The deck carries a small rover's electronics and, at its front, the bar that holds the blade lift. Coordinates are x across and y toward the rear, from the rover's centre, in mm.

- It rests on four M4 posts at (±52, 8) and (±52, -40).
- The controller board stands on M4 standoffs at (±27, 37) and (±12, -16), a smaller board at (-40, -46) and (-24.5, -46). Both must come off from above.
- The blade's bar stands on M4 standoffs at (±52, -88) and (±8, -88), screwed from below.
- Motor leads need a tying point near (20, -48).
- Students add fittings with M4 screws at 8 mm pitch.

Pushing soil puts up to 1.16 N m on the front standoffs of one side, about the x axis. The rover noses over easily, so save weight. Ten a year, used in dry sand.

Everything here sits on one level, so a flat sheet will do: 3 mm 6061-T6, laser-cut, with no bends and no tool.

Two prongs, 12 mm wide, run forward over the outer posts to the blade's bar, and a 32 mm tongue between them reaches the inner standoffs. If one prong takes the whole 1.16 N m, its section through the screw hole sees 1160 / 11.6 mm³ = 100 MPa, well below yield.

The boards' standoffs are of the self-clinching kind, in 7.1 mm holes with their centres at least 8 mm from any edge, so a board needs only screws from above. A row of six M4 holes at 8 mm pitch, at y = -48, takes students' fittings, and a cable tie through two of them holds the motor leads.

Windows remove about 34 g. The price is that the controller's front standoffs stand on a pad held by webs of only 6 and 2 mm, which is enough for a light board but not for leaning on.

CAD program (CadQuery, mm):

```python
"""Deck."""

import cadquery as cq

GRID = 8
M4_HOLE = 4.3
BEAM_T = 8
BEAM_PITCH = 2 * GRID
FRAME_IN = 48
CROSS_Y = -8
FRAME_X = FRAME_IN + BEAM_T / 2
POST_Y = (8, -40)
DECK_T, DECK_CORNER = 3, 3
DECK_REAR, DECK_FRONT, DECK_W, DECK_NOTCH = 45, -56, 70, (36, 9)
PRONG_W, TONGUE_DECK_W, TONGUE_FRONT = 12, 32, -98
DECK_WINDOWS = ((0, 11, 54, 36), (35, -16, 24, 36), (-35, -16, 24, 36), (2, -32, 38, 16))  # x, y, width, length
DECK_ROW_Y, DECK_ROW = -48, (-8, 0, 8, 16, 24, 32)
CLINCH_D = 7.1  # self-clinching M4 standoff, 8 or more from any edge
BAR_Y = -88
CONTROL_HOLES = ((-27, 37), (27, 37), (-12, -16), (12, -16))
ADAPTER_HOLES = ((-40, -46), (-24.5, -46))


def both(*points):
    """The points and their mirror images across x = 0."""
    return [(side * x, *rest) for x, *rest in points for side in (-1, 1)]


POST_HOLES = both(*[(FRAME_X, y) for y in POST_Y])
OUTER_RISERS, INNER_RISERS = both((FRAME_X, BAR_Y)), both((GRID, BAR_Y))
CLINCH_HOLES = (*CONTROL_HOLES, *ADAPTER_HOLES)

wing_rear, prong_front = POST_Y[0] + PRONG_W / 2, BAR_Y - PRONG_W / 2
prong_in, prong_out = FRAME_X - PRONG_W / 2, FRAME_X + PRONG_W / 2
half = [(DECK_NOTCH[0] / 2, DECK_REAR - DECK_NOTCH[1]), (DECK_NOTCH[0] / 2, DECK_REAR), (DECK_W / 2, DECK_REAR), (DECK_W / 2, wing_rear), (prong_out, wing_rear),
        (prong_out, prong_front), (prong_in, prong_front), (prong_in, DECK_FRONT), (TONGUE_DECK_W / 2, DECK_FRONT), (TONGUE_DECK_W / 2, TONGUE_FRONT)]
body = (
    cq.Workplane("XY")
    .polyline([*half[::-1], *[(-x, y) for x, y in half]])
    .close()
    .extrude(DECK_T)
    .edges("|Z")
    .fillet(DECK_CORNER)
)
for x, y, width, length in DECK_WINDOWS:
    window = cq.Workplane("XY").center(x, y).rect(width, length).extrude(DECK_T).edges("|Z").fillet(DECK_CORNER)
    body = body.cut(window)

result = (
    body.faces(">Z")
    .workplane(origin=(0, 0, 0))
    .pushPoints([*POST_HOLES, *OUTER_RISERS, *INNER_RISERS, *[(x, DECK_ROW_Y) for x in DECK_ROW], *both((GRID, BAR_Y + BEAM_PITCH), (FRAME_X, CROSS_Y))])
    .hole(M4_HOLE)
    .faces(">Z")
    .workplane(origin=(0, 0, 0))
    .pushPoints(CLINCH_HOLES)
    .hole(CLINCH_D)
)
```
